We build a hollow joint motor into a robot's elbow and need the piece that carries its front bearing and centres the whole motor on the reducer. Take the link's machined face as zero, with heights positive toward the motor.

The link has a 52 mm bore below zero and four M4 threads on an 87 mm circle at 45 degrees. The motor housing sits at +10, with a 70 mm bore, a 96 mm flange and clearance holes for those four screws and for two more at 90 and 270 degrees. The front bearing, 30 × 42 × 7, runs from +6 to +13; a flat ring held by four M3 on a 52 mm circle, at 0, 90, 180 and 270 degrees, clamps its outer race. A 35 × 45 × 7 lip seal lies from −5 to +2, on a 35 mm sleeve that turns at up to 6,000 rpm.

Nose, bearing seat and housing pilot must run true within 0.02 mm. Reducer grease must not pass. The motor is assembled and handled as a unit before it goes in. 500 a year.

True running decides it: nose, bearing seat and housing pilot are turned in one chucking, from 6061-T6.

The nose is 51.99 mm across and 7 mm long. It carries an O-ring groove 1.5 mm deep, which leaves 2 mm of wall outside the seal's 45 mm bore. Together, O-ring and lip seal close both ways out for the grease.

Between seal and bearing stands a shoulder 4 mm thick with a 38.5 mm bore. It backs the bearing's outer race and clears the 35 mm sleeve by 1.75 mm.

The housing pilot ends at 12.8 while the bearing reaches 13. That 0.2 mm makes the flat ring press on the race and not on the adapter. With 0.1 mm it could miss: a bearing of normal class may be 0.12 mm narrow, and its race would then lie 0.02 mm below the pilot's end, unclamped. The pilot's end is held to 6.8 ± 0.05 mm above the bearing's shoulder, so the narrowest race still stands 0.03 mm proud.

A 96 mm flange, 10 mm thick, has four clearance holes for the screws into the link. The two holes at 90 and 270 degrees are tapped M4, so the housing can be screwed on first and the motor handled in one piece.

The model, in CadQuery:

```python
"""Elbow motor adapter. The link's machined face, the brief's zero, lies at z = 63 here; +z points toward the motor."""

import math
import cadquery as cq

CLOSE_PLAY = 0.01
LEAD_IN = 0.5
PITCH = {3: 0.5, 4: 0.7, 5: 0.8, 6: 1, 8: 1.25, 10: 1.5, 32: 1.5}  # M32 has a fine pitch here
CORE = {3: 2.5, 4: 3.3, 5: 4.2, 6: 5, 8: 6.8, 10: 8.5, 32: 30.5}
THREAD = {3: 7, 4: 8}  # usual depth of a blind thread
CLEAR = {3: 3.4, 4: 4.5, 5: 5.5, 6: 6.6, 8: 9, 10: 11}


def ring(circle, count, first=0):
    """Places on a bolt circle."""
    turns = [math.radians(first + 360 * k / count) for k in range(count)]
    return [(circle / 2 * math.cos(t), circle / 2 * math.sin(t)) for t in turns]


PILOT = 52
GROOVE_W = 2.7
GROOVE_H = 1.5
MOTOR_SEAL = (35, 45, 7)
MOTOR_SEAL_Z = 58
MOTOR_FACE, ADAPTER_D, ADAPTER_NOSE, ADAPTER_GROOVE_Z, ADAPTER_TOP = 63, 96, 56, 58, 73
MOTOR_BOLTS, MOTOR_TIES = ring(87, 4, 45), ring(87, 2, 90)
MOTOR_BEARING = (30, 42, 7)
FRONT_BEARING_Z = 69
RING_SHOULDER_D = 38.5
RETAINER_SCREWS = ring(52, 4)
RETAINER_Z = FRONT_BEARING_Z + MOTOR_BEARING[2]
ADAPTER_PILOT_TOP = RETAINER_Z - 0.2  # 6.8 +/- 0.05 above the bearing's shoulder; its race may be 0.12 narrow
STATOR_D = 70


def tan(degrees):
    return math.tan(math.radians(degrees))


def chamfered(profile):
    """The (radius, z) corners of a turned profile given as (diameter, z) or (diameter, z, chamfer)."""
    plain = [cq.Vector(p[0] / 2, p[1]) for p in profile]
    points = []
    for k, (p, given) in enumerate(zip(plain, profile)):
        neighbours = (plain[k - 1], plain[(k + 1) % len(plain)])
        points += [p + (n - p).normalized() * given[2] for n in neighbours] if len(given) > 2 else [p]
    return [(p.x, p.y) for p in points]


def turned(profile):
    return cq.Workplane("XZ").polyline(chamfered(profile)).close().revolve(360, (0, 0), (0, 1))


def drill_depth(size, depth):
    return depth + 2 * PITCH[size]


def tapped_hole(size, depth):
    """A blind metric thread down from the surface, drilled two pitches deeper."""
    bottom, core = -drill_depth(size, depth), CORE[size]
    return turned([(0, 0), (size, 0), (size, -depth), (core, -depth), (core, bottom), (0, bottom - core / 2 * tan(20))])


def motor_adapter_profile():
    nose, pilot, groove, seal_top = PILOT - CLOSE_PLAY, STATOR_D - CLOSE_PLAY, ADAPTER_GROOVE_Z, MOTOR_SEAL_Z + MOTOR_SEAL[2]
    return [(MOTOR_SEAL[1], ADAPTER_NOSE, LEAD_IN), (nose, ADAPTER_NOSE, LEAD_IN), (nose, groove), (PILOT - 2 * GROOVE_H, groove), (PILOT - 2 * GROOVE_H, groove + GROOVE_W),
            (nose, groove + GROOVE_W), (nose, MOTOR_FACE), (ADAPTER_D, MOTOR_FACE, LEAD_IN), (ADAPTER_D, ADAPTER_TOP, LEAD_IN), (pilot, ADAPTER_TOP),
            (pilot, ADAPTER_PILOT_TOP, LEAD_IN), (MOTOR_BEARING[1], ADAPTER_PILOT_TOP, LEAD_IN), (MOTOR_BEARING[1], FRONT_BEARING_Z),
            (RING_SHOULDER_D, FRONT_BEARING_Z), (RING_SHOULDER_D, seal_top), (MOTOR_SEAL[1], seal_top)]


adapter = (
    turned(motor_adapter_profile())
    .copyWorkplane(cq.Workplane("XY", origin=(0, 0, ADAPTER_TOP)))
    .pushPoints(MOTOR_BOLTS)
    .hole(CLEAR[4])
    .pushPoints(MOTOR_TIES)
    .hole(4, ADAPTER_TOP - MOTOR_FACE)
)

retainer_hole = tapped_hole(3, THREAD[3])
for x, y in RETAINER_SCREWS:
    adapter = adapter.cut(retainer_hole.translate((x, y, ADAPTER_PILOT_TOP)))

result = adapter
```
